This is the centre piece of an exoskeleton's pelvis frame. It hooks onto a holder behind the patient and carries everything in front. The origin is the lower cross tube's axis; y is rearward, z up.

Two 24.9 mm cross tubes pass through it at z 0 and 220. It hangs between two cheeks whose inner faces are at x ±31.2. Their hooks take 10 mm pins at y 28, z 40 and 140. The holder's web stands at y 40, and an M8 knob comes through it at z 170.

A back pad's bracket rests on top at z 244. It is clamped by an M8 knob at y −62 and guided by an 8 mm pin at y −45.

The frame weighs 38 kg, centred 190 mm in front of the hooks. One hip drive adds up to 280 N·m. Forty a year.

The moment on the hooks is 38 × 9.81 × 0.19 + 280 = 351 N·m, so the pins, 100 mm apart, take 3.5 kN each. Bores, pins and threads must stand true to each other, so I mill one block of 6061-T6. It is light, and 40 a year don't justify a casting.

The block is 60 mm wide, which leaves 1.2 mm to each cheek and gives the cross tubes a long seat. Their bores are 25 mm, with at least 9.5 mm of metal round them. Behind each pin hole 7 mm remains: 3,500 / (2 × 7 × 60) = 4 MPa in shear. The pin holes are 9.98 mm, for a press fit.

A nose reaches forward to y −76 under the pad's knob and pin, deeper at its root than at its tip. A 26 × 122 mm window between the tubes saves 0.5 kg. M6 threads from top and bottom take screws that lock the tubes.

The part in CadQuery (millimetres):

```python
"""Back support. The solid's y starts at the cross tubes, but its z at the floor: the lower tube's axis lies at y 0, z 1030.

WEB_Y, HOOK_Y and FRAME_Y are measured from the hip axis, 315 in front of the tubes.
"""

import cadquery as cq

WEB_Y = 355
HOOK_Y = 343
HOOK_ZS = (1070, 1170)
HOLDER_LOCK_Z = 1200
FRAME_Y = 315
CROSS_BORE = 25
CROSS_TUBE_ZS = (1030, 1250)
PAD_KNOB_Y = -62
PAD_PIN_Y = -45

FRAME_SPAN = (CROSS_TUBE_ZS[0] - 24, CROSS_TUBE_ZS[1] + 24)
TUBE_SPOTS = [(0, z) for z in CROSS_TUBE_ZS]


def make_back_support():
    rear, (low, high) = WEB_Y - FRAME_Y, FRAME_SPAN
    front = PAD_KNOB_Y - 14

    piece = (
        cq.Workplane("YZ")
        .polyline([(-22, low), (rear, low), (rear, high), (front, high), (front, high - 26), (-22, high - 42)])
        .close()
        .extrude(30, both=True)
    )
    piece = piece.edges("|X").edges("<Z or >Z").fillet(4)
    piece = piece.edges(cq.selectors.NearestToPointSelector((0, front, high - 26))).fillet(6)
    piece = piece.edges(cq.selectors.NearestToPointSelector((0, -22, high - 42))).fillet(12)

    window = (
        cq.Workplane("YZ")
        .center(1, 1119)
        .rect(26, 122)
        .extrude(30, both=True)
        .edges("|X")
        .fillet(10)
    )
    piece = piece.cut(window)

    piece = piece.faces(">X").workplane(origin=(0, 0, 0)).pushPoints(TUBE_SPOTS).hole(CROSS_BORE)
    piece = (
        piece.faces(">X")
        .workplane(origin=(0, 0, 0))
        .pushPoints([(HOOK_Y - FRAME_Y, z) for z in HOOK_ZS])
        .hole(9.98)
    )
    piece = piece.faces("<Z").workplane(origin=(0, 0, 0)).hole(6, CROSS_TUBE_ZS[0] - low)
    piece = piece.faces(">Z").workplane(origin=(0, 0, 0)).hole(6, high - CROSS_TUBE_ZS[1])
    piece = piece.faces(">Y").workplane(origin=(0, 0, HOLDER_LOCK_Z)).hole(8, 20)
    piece = piece.faces(">Z").workplane(origin=(0, PAD_KNOB_Y, 0)).hole(8, 22)
    piece = piece.faces(">Z").workplane(origin=(0, PAD_PIN_Y, 0)).hole(7.98, 16)
    return piece


result = make_back_support()
```
